On a patrol robot's folding camera mast, the lower link has two side plates, and this is the one that the shoulder's drive turns. From the shoulder axis, the elbow axis lies 184 mm up the link. The drive's output has a 12 mm stub on the shoulder axis and four M5 screws on a 32 mm circle, two of them on the link's centreline; it gives up to 37 N m. At the elbow a flanged plain bush, 14 mm outside and 5 mm long under its flange, is pressed in. Two crossbars to the other plate take one M5 screw each, 61.5 mm up and 30.5 mm forward, and 121.5 mm up and 26.6 mm forward. The plate is outdoors and within reach of hands. Fifty a year.

At 37 N m each of the four drive screws passes on 37 / 0.016 / 4 = 580 N, which M5 carries easily. In the plate the same moment gives only about 10 MPa across the shoulder's holes. So strength leaves the thickness free, and 5 mm is chosen to seat the elbow's bush over its full length.

A flat plate suits laser cutting, in 6061-T6. The cut alone is too rough for the two axes, so the 12 mm hole for the stub and the 14 mm seat for the bush are reamed. They set the distance between the joints.

The outline is about 74 mm wide at the shoulder and narrows toward the elbow, with 8 mm corner radii. Its front edge runs just outside the crossbars. Tumbling breaks the edges before anodising, and four spare M5 threads are tapped.

CAD program (CadQuery, mm):

```python
"""Lower plate right."""

import math
import cadquery as cq

CLEAR = {3: 3.4, 4: 4.5, 5: 5.5, 6: 6.6, 8: 9.0}  # ISO 273 medium
LOWER_L = 184
PLATE_T = 5
BAR = 12
LID_T = 1.5
LOWER_OUTLINE = ((20, -28), (40, -4), (40, 30), (30, 186), (12, 208), (-14, 208), (-31, 188), (-34, -5), (-18, -28))  # across and along the link
LOWER_BARS = (62, 122)
LOWER_PLUGS = ((13, 166), (3, 156), (-24, 130), (-15, 52))
STUB_D = 12
BUSH_D = 14
OUTPUT_PCD = 32
BAR_CENTRE = LID_T + BAR / 2


def on_edge(a, b, y, inset):
    """The point set into the plate from its edge at height y."""
    dx, dy = b[0] - a[0], b[1] - a[1]
    length = math.hypot(dx, dy)
    x = a[0] + dx * (y - a[1]) / dy
    return (x - inset * dy / length, y + inset * dx / length)


driven = True

plate = (
    cq.Workplane("XY")
    .polyline(LOWER_OUTLINE)
    .close()
    .extrude(PLATE_T)
    .edges("|Z")
    .fillet(8)
    .faces(">Z")
    .workplane(origin=(0, 0, 0))
    .pushPoints([(0, LOWER_L)])
    .hole(BUSH_D)
    .pushPoints([(0, 0)])
    .hole(STUB_D if driven else BUSH_D)
    .pushPoints([on_edge(*LOWER_OUTLINE[2:4], y, BAR_CENTRE) for y in LOWER_BARS])
    .hole(CLEAR[5])
)
if driven:
    plate = (
        plate.polarArray(OUTPUT_PCD / 2, 0, 360, 4)
        .hole(CLEAR[5])
        .pushPoints(LOWER_PLUGS)
        .hole(5)
    )

result = plate
```
